Job: switch the boost stage of a 600 W supply, at about 390 V and 65 kHz, losing no more than 8 W.
- It stands upright against a flat aluminium heat sink with one M3 screw, 16 mm above the circuit board. The sink begins 3.5 above the board.
- The sink may reach 90 °C. It lies on the mains side's return, so it is live itself: count on 400 V, and neither touch nor earth it under power. Devices at other potentials share it, so none of their live metal may touch it.
- Three leads are soldered into the board. Between the middle lead and the outer ones we need 3.5 mm clear at the board.
- Other devices leave 8 mm on either side of the screw's line, and there is 8 mm in front of the sink.
- One per supply, 100,000 a year.

A bought 600 V, 99 mΩ MOSFET does this. I pick the TO-220 full pack because its epoxy covers the metal tab, so it can share the sink without a separate insulating sheet.

The body is 10 wide and runs from 3.5 to 19.3 above the board. Its upper part is 2.7 thick, with a 3.2 hole at height 16 for the screw. The lower part is 4.6 thick.

Straight leads at 2.54 pitch, 0.8 across, would leave only 1.7 mm between them. So the middle lead is kinked forward just above the board. It goes in 6.6 from the sink and the outer two at 2.8. The centres are then 4.6 apart and the gap is 3.8.

At roughly 4 K/W from chip to sink, 8 W adds about 32 K, so some 120 °C at the chip, still to be measured.

The model, in OpenSCAD:

```openscad
// Boost switch. TO-220 full pack, its back on y = 0; a middle lead is kinked forward for creepage.

$fn = 96;

eps = 0.01;

BOARD_T = 1.6;
LEAD_END = -BOARD_T - 1.4;
PITCH = 2.54;
DEVICE_Z = 16;
PACK_TAB = 2.7;
PACK_ROW = 2.8;
PACK_KINK = 6.6;
MOSFET_LEADS = [[PITCH, PACK_ROW, 0.8], [0, PACK_KINK, 0.8], [-PITCH, PACK_ROW, 0.8]];

module block(xs, ys, zs) {
    translate([xs[0], ys[0], zs[0]])
        cube([xs[1] - xs[0], ys[1] - ys[0], zs[1] - zs[0]]);
}

module pack() {
    difference() {
        block([-5, 5], [0, PACK_TAB], [3.5, DEVICE_Z + 3.3]);
        translate([0, -eps, DEVICE_Z])
            rotate([-90, 0, 0])
                cylinder(r = 1.6, h = PACK_TAB + 2 * eps);
    }
    block([-5, 5], [0, 4.6], [3.5, DEVICE_Z - 3.4]);
}

module lead(x, y, d) {
    block([x - 0.6, x + 0.6], [PACK_ROW - 0.5, PACK_ROW + 0.1], [1.5, 3.5 + eps]);
    block([x - 0.6, x + 0.6], [PACK_ROW - 0.5, y + 0.5], [1.5, 2.1]);
    translate([x, y, LEAD_END])
        cylinder(d = d, h = 2 - LEAD_END);
}

union() {
    pack();
    for (l = MOSFET_LEADS)
        lead(l[0], l[1], l[2]);
}
```
